Inside a transducer, a circuit board has to ride on the end cap and come out with it, and the cable plug in that cap has to be locked from within. One piece should do both.

Datum: the cap's flat inner face, 27 mm across, and its axis. The plug's M12 × 1 tail stands 6 mm out of that face, and soldered leads leave its end. The board is 50 × 23 × 1.6 mm, starts 7 mm from the face and runs along the axis, its underside 5.6 mm below it. Its two 2.7 mm holes are at 10.5 and 43.5 mm from the face, 6.5 mm to either side of the axis, the nearer one on the left as seen from the cap. Tracks on the underside need air except near the holes.

The whole unit slides through a 28 mm bore that seals an O-ring, so nothing may scratch it. Pumps shake it: no resonance below 500 Hz. We build 1,500 a year, and weight counts.

I start from a round aluminium bar, 26 mm across, which passes the seal bore with 1 mm a side. Turning gives a seat square to the M12 × 1 thread, and milling then removes the upper part to leave a collar and a shelf.

The collar is 6 mm long, as long as the tail stands out, which is the height of a thin M12 nut. Two flats 24 mm apart take a spanner.

The shelf's top lies 5.6 mm below the axis. There the board's corners are √(11.5² + 5.6²) = 12.8 mm out, inside the bar's 13 mm, so along the shelf the bracket's edge shields the bore from them; the board's last 10.5 mm must be guided in by hand. The shelf ends at 46.5 mm, 3 mm past the far hole. Between the holes it is cut 1 mm deeper for 27 mm, which leaves a land at each screw and air under the tracks. Both M2.5 threads go right through.

In the middle the shelf is still 6.4 mm deep. I estimate a first resonance near 1,200 Hz, to be tested. In 6061 the piece weighs about 19 g.

The model, in CadQuery:

```python
"""Bracket."""

import cadquery as cq

RIM_CHAMFER = 0.5
TAIL_THREAD = 12
BOARD_SCREWS = ((3.5, 6.5), (36.5, -6.5))
BOARD_GAP, BOARD_DROP = 1, 5.6  # from the collar, and of its underside from the axis
BRACKET_D = 26  # no corner of the board stands outside it to score the seal bore
COLLAR_L, COLLAR_AF, COLLAR_TAPPED = 6, 24, 9  # the plug's lock nut
LAND_L, LAND_H = 6, 1  # the board lies on a land at each screw
M2_5 = {"d": 2.5, "pitch": 0.45, "tapped": 7.3, "drilled": 8}  # right through
BRACKET_HOLES = [(-y, COLLAR_L + BOARD_GAP + x) for x, y in BOARD_SCREWS]  # on the bracket, whose axis is y
NEAR_LAND, FAR_LAND = (y for _, y in BRACKET_HOLES)
BRACKET_L = FAR_LAND + LAND_L / 2

seat = cq.Workplane("XY", origin=(0, 0, -BOARD_DROP))

# leaves a shelf, and a collar with spanner flats
above_shelf = seat.box(BRACKET_D, BRACKET_L, BRACKET_D, centered=(True, False, False)).cut(
    seat.box(COLLAR_AF, COLLAR_L, BRACKET_D, centered=(True, False, False))
)

# air under the board's tracks
air = (
    seat.center(0, (NEAR_LAND + FAR_LAND) / 2)
    .rect(BRACKET_D, FAR_LAND - NEAR_LAND - LAND_L)
    .extrude(-LAND_H)
)

bracket = (
    cq.Workplane("ZX")
    .circle(BRACKET_D / 2)
    .extrude(BRACKET_L)
    .edges("%CIRCLE")
    .chamfer(RIM_CHAMFER)
    .faces("<Y")
    .workplane()
    .hole(TAIL_THREAD, COLLAR_TAPPED)
    .cut(above_shelf)
    .cut(air)
    .copyWorkplane(seat)
    .pushPoints(BRACKET_HOLES)
    .hole(M2_5["d"])
)

result = bracket
```
